- Glazed end door of a candle lantern; 1,000 a year.
- Datum: the plane of the two post faces on which it closes. The posts are 158 mm apart over their outsides and 16 mm wide, with a 126 x 144 mm opening between them.
- The eave is 17 mm above the opening. The sill's face lies 1.2 mm behind the datum plane and rises to the opening's lower edge.
- Rear edge: two bought butt hinges lie flat across the joint of door and post. Each leaf is 25 mm long and reaches 10 mm from its pin.
- Front edge: 5 mm guide tubes for a bolt are tacked on, within the post's width.
- Holds a 2 mm pane of 144 x 150 mm behind folded tabs; the stack is 3 mm deep.
- Air for three candles enters at the bottom, with the door shut: at least 500 mm².
- Load: a 20 N tug at the front edge.

A shallow tray gives the door flat edges for its hinges and guides, and depth for its glass. I fold it from 1.2 mm DC01, thick enough to tack hardware to, with rims 9 mm deep that nearly match the hinge leaf.

It is 157 mm high and 151 mm wide. The rear edge is flush with the post's back, so the hinges lie flat across the joint. The front edge then stops 7 mm short of the post's outside, which leaves room for the 5 mm tubes.

The window is 119 x 125 mm, inside a 16 mm frame that laps the pane by 12.5 mm all round.

Air comes in under the door. The lower rim is cut back 3 mm from the closing plane; with the sill 1.2 mm further in, the slot is 4.2 x 126 = 530 mm². The other three rims keep their full depth, and the front and top ones stop the door on the posts.

It is laser cut, folded on the brake with relieved corners, and tumbled, since hands use its edges.

CAD program (FreeCAD, mm):

```python
"""Door, lying face up: its outer face is at z = 0, the plane of the post faces at z = -9, and its lower edge toward -Y."""

import FreeCAD as App
import Part
from FreeCAD import Vector

POST_T, POST_R = 1.21, 1.3                  # the door's sheet, and its inside bend radius
CORNER_GAP = 0.5
DOOR_H = 157
DOOR_RIM = 9
DOOR_W = 151
DOOR_FRAME = 16
AIR_SLOT = 3                                # the lower rim stops so far short of the posts: air comes in here, over the sill


def block(length, width, height, x=0, y=0, top=0):
    """A box centred on x, y that hangs down from z = top."""
    return Part.makeBox(length, width, height, Vector(x - length / 2, y - width / 2, top - height))


def round_top(box, r):
    """The box with the edges of its top face rounded."""
    top = box.BoundBox.ZMax
    return box.makeFillet(r, [e for e in box.Edges if e.CenterOfMass.z > top - 0.01])


def tray(length, width, rim, t, r):
    """A plate, its top at z = 0, with four rims folded down and relieved corners."""
    box = round_top(block(length, width, rim), r + t)
    hollow = round_top(block(length - 2 * t, width - 2 * t, rim, top=-t), r)
    corners = []
    gaps = []
    for sx in (-1, 1):
        for sy in (-1, 1):
            corners.append(
                block(r + t, r + t, r + t, sx * (length - r - t) / 2, sy * (width - r - t) / 2)
            )
            gaps.append(
                block(t, CORNER_GAP, rim, sx * (length - t) / 2, sy * (width - 2 * t - CORNER_GAP) / 2)
            )
    shape = box.cut(hollow)
    for tool in corners + gaps:
        shape = shape.cut(tool)
    return shape


window = block(DOOR_W - 2 * DOOR_FRAME, DOOR_H - 2 * DOOR_FRAME, POST_T)
window = window.makeFillet(POST_R, [e for e in window.Edges if e.BoundBox.ZLength > POST_T / 2])
air_slot = block(DOOR_W, POST_T, AIR_SLOT, y=(POST_T - DOOR_H) / 2, top=AIR_SLOT - DOOR_RIM)
door = tray(DOOR_W, DOOR_H, DOOR_RIM, POST_T, POST_R).cut(window).cut(air_slot).removeSplitter()

result = door
Part.show(result)
```
